- Upright at the free end of an indoor stage's ball screw. It supports the screw's tip sideways and takes no thrust.
- Datum: screw axis, in the face toward the carriage.
- Tip bearing: 15 mm outside, from 2.5 to 7.5 mm beyond that face. It enters from the carriage side and must float endways. Behind it are a 9 mm clip and a 6 mm spindle that ends at 9.5 mm.
- Base: 35 mm wide, 27 mm below the axis, ending at 10 mm. Two M4 screws come up 5 mm, 13 mm either side of centre, 5 mm from the datum face.
- Rail: 15 × 10 mm on the base, under the axis, flush with its end; it sets the sideways place.
- Two threaded inserts, 3.76 × 2.5 mm, in the left side, seen from the carriage, at 7.5 and 15.5 mm above the foot, 7.4 mm from the datum face. Screw tips reach 3.4 mm deep.
- A grease nipple on the guide block may reach 1.5 mm past the datum face, 13.5 mm above the foot.
- Yearly need: 2,000.

The base leaves 10 mm, and the spindle ends at 9.5, so a 10 mm plate covers the tip. It is milled from 6061-T6, with bearing seat and foot cut in one set-up because their distance sets the screw's height, and then anodised.

The 15 mm seat is 8.5 mm deep. The bearing ends at 7.5 mm, so it has 1 mm to float. A 13 mm opening behind it clears the clip.

A window 15.04 mm wide fits over the rail and holds the tip above it, without dowels.

Since there is no thrust, the top needs only to surround the bearing: a crown of 10 mm radius leaves a 2.5 mm wall. The shoulders stay 21 mm high, above the upper insert. Two 3.8 mm pockets take the inserts, with 2.6 mm holes behind for the screw tips. A 5 mm blind hole, 2 mm deep, lets the grease nipple in.

The part in FreeCAD (millimetres):

```python
"""End plate. Origin on the screw's axis in the inner face; the plate lies toward -z, its foot toward -y."""

import math
import FreeCAD as App
import Part
from FreeCAD import Vector

AXIS_Z = 35
PITCH = {2: 0.4, 2.5: 0.45, 3: 0.5, 4: 0.7}
DRILL_POINT = 118
EDGE = 0.3
WIDTH = 35
BASE_T = 8
HOLE_ROWS = 26
RAIL_W, RAIL_H = 15, 10
UPRIGHT_H = AXIS_Z - BASE_T
WINDOW_W, WINDOW_H, RELIEF_D = RAIL_W + 0.04, RAIL_H + 0.2, 2.5
PLATE_T, CROWN_R, SHOULDER_H, SHOULDER_R, NECK_R = 10, 10, 21, 2.5, 3.5
PLATE_THREAD = 6.1
TIP_LIP_D = 13
TIP_SEAT_L = 8.5                # the bearing floats 1 off its floor
NIPPLE_D, NIPPLE_H = 5, 13.5
INSERT_D, INSERT_IN, INSERT_H = 3.8, 7.4, 11.5
NIPPLE_DEEP, INSERT_L = 2, 2.5
INSERT_ROOM = (2.6, 4)          # for the tips of the inserts' screws
BEARING_696 = (6, 15, 5, 8.9)
SENSOR_HOLES = 8
ROWS = (-HOLE_ROWS / 2, HOLE_ROWS / 2)
DOWN = Vector(0, 0, -1)


def point_length(d):
    return d / 2 / math.tan(math.radians(DRILL_POINT / 2))


def drill_depth(size, thread):
    return round(thread + 1.5 * PITCH[size] + 0.1, 1)


def drilled_hole(d, deep):
    """A blind hole with a drill point, from z = 0 toward -z."""
    bore = Part.makeCylinder(d / 2, deep, Vector(0, 0, 0), DOWN)
    return bore.fuse(Part.makeCone(d / 2, 0, point_length(d), Vector(0, 0, -deep), DOWN))


def tapped_hole(size, thread):
    """A blind tapped hole that goes from z = 0 toward -z."""
    core, deep = size - PITCH[size], drill_depth(size, thread)
    return drilled_hole(core, deep).fuse(Part.makeCylinder(size / 2, thread, Vector(0, 0, 0), DOWN))


def seat(d, deep, lead_in=EDGE):
    """A flat-bottomed bore with a lead-in, from z = 0 toward -z."""
    mouth = Part.makeCone(d / 2 + lead_in, d / 2, lead_in, Vector(0, 0, 0), DOWN)
    return mouth.fuse(Part.makeCylinder(d / 2, deep - lead_in, Vector(0, 0, -lead_in), DOWN))


def at(shape, origin, normal):
    """The shape moved to origin, with its z axis along normal."""
    placement = App.Placement(Vector(*origin), App.Rotation(Vector(0, 0, 1), Vector(*normal)))
    return shape.transformed(placement.toMatrix())


def rail_window():
    """The window, which locates the plate on the rail."""
    x, foot, top = WINDOW_W / 2, -UPRIGHT_H, WINDOW_H - UPRIGHT_H
    points = [(-x - EDGE, foot), (x + EDGE, foot), (x, foot + EDGE), (x, top), (-x, top), (-x, foot + EDGE)]
    outline = Part.makePolygon([Vector(px, py, 0) for px, py in points + points[:1]])
    window = Part.Face(outline).extrude(DOWN * PLATE_T)
    reliefs = [Part.makeCylinder(RELIEF_D / 2, PLATE_T, Vector(side * x, top, -PLATE_T)) for side in (-1, 1)]
    return window.multiFuse(reliefs)


def plate_blank():
    shoulder = SHOULDER_H - UPRIGHT_H
    points = [(CROWN_R, 0), (CROWN_R, shoulder), (WIDTH / 2, shoulder), (WIDTH / 2, -UPRIGHT_H),
              (-WIDTH / 2, -UPRIGHT_H), (-WIDTH / 2, shoulder), (-CROWN_R, shoulder), (-CROWN_R, 0)]
    sides = Part.makePolygon([Vector(x, y, 0) for x, y in points])
    crown = Part.Arc(Vector(-CROWN_R, 0, 0), Vector(0, CROWN_R, 0), Vector(CROWN_R, 0, 0)).toShape()
    blank = Part.Face(Part.Wire(sides.Edges + [crown])).extrude(DOWN * PLATE_T)
    for x, radius in ((CROWN_R, NECK_R), (WIDTH / 2, SHOULDER_R)):
        corners = [e for e in blank.Edges
                   if math.hypot(abs(e.CenterOfMass.x) - x, e.CenterOfMass.y - shoulder) < 1e-6
                   and abs(e.CenterOfMass.z + PLATE_T / 2) < 1e-6]
        blank = blank.makeFillet(radius, corners)
    rims = [e for e in blank.Edges
            if min(abs(e.CenterOfMass.z), abs(e.CenterOfMass.z + PLATE_T)) < 1e-6]
    return blank.makeChamfer(EDGE, rims)


INSERT_POINTS = [(INSERT_H + side * SENSOR_HOLES / 2 - UPRIGHT_H, -INSERT_IN) for side in (-1, 1)]

plate = plate_blank()
plate = plate.cut(rail_window())
plate = plate.cut(seat(BEARING_696[1], TIP_SEAT_L))
plate = plate.cut(at(seat(TIP_LIP_D, PLATE_T), (0, 0, -PLATE_T), (0, 0, -1)))
# room for a guide block's grease nipple
plate = plate.cut(drilled_hole(NIPPLE_D, NIPPLE_DEEP).translated(Vector(0, NIPPLE_H - UPRIGHT_H, 0)))
for x in ROWS:
    plate = plate.cut(at(tapped_hole(4, PLATE_THREAD), (x, -UPRIGHT_H, -PLATE_T / 2), (0, -1, 0)))
for y, z in INSERT_POINTS:
    mouth = Vector(-WIDTH / 2, y, z)
    plate = plate.cut(Part.makeCylinder(INSERT_D / 2, INSERT_L, mouth, Vector(1, 0, 0)))
    plate = plate.cut(Part.makeCylinder(INSERT_ROOM[0] / 2, INSERT_ROOM[1], mouth, Vector(1, 0, 0)))

result = plate.removeSplitter()
Part.show(result)
```
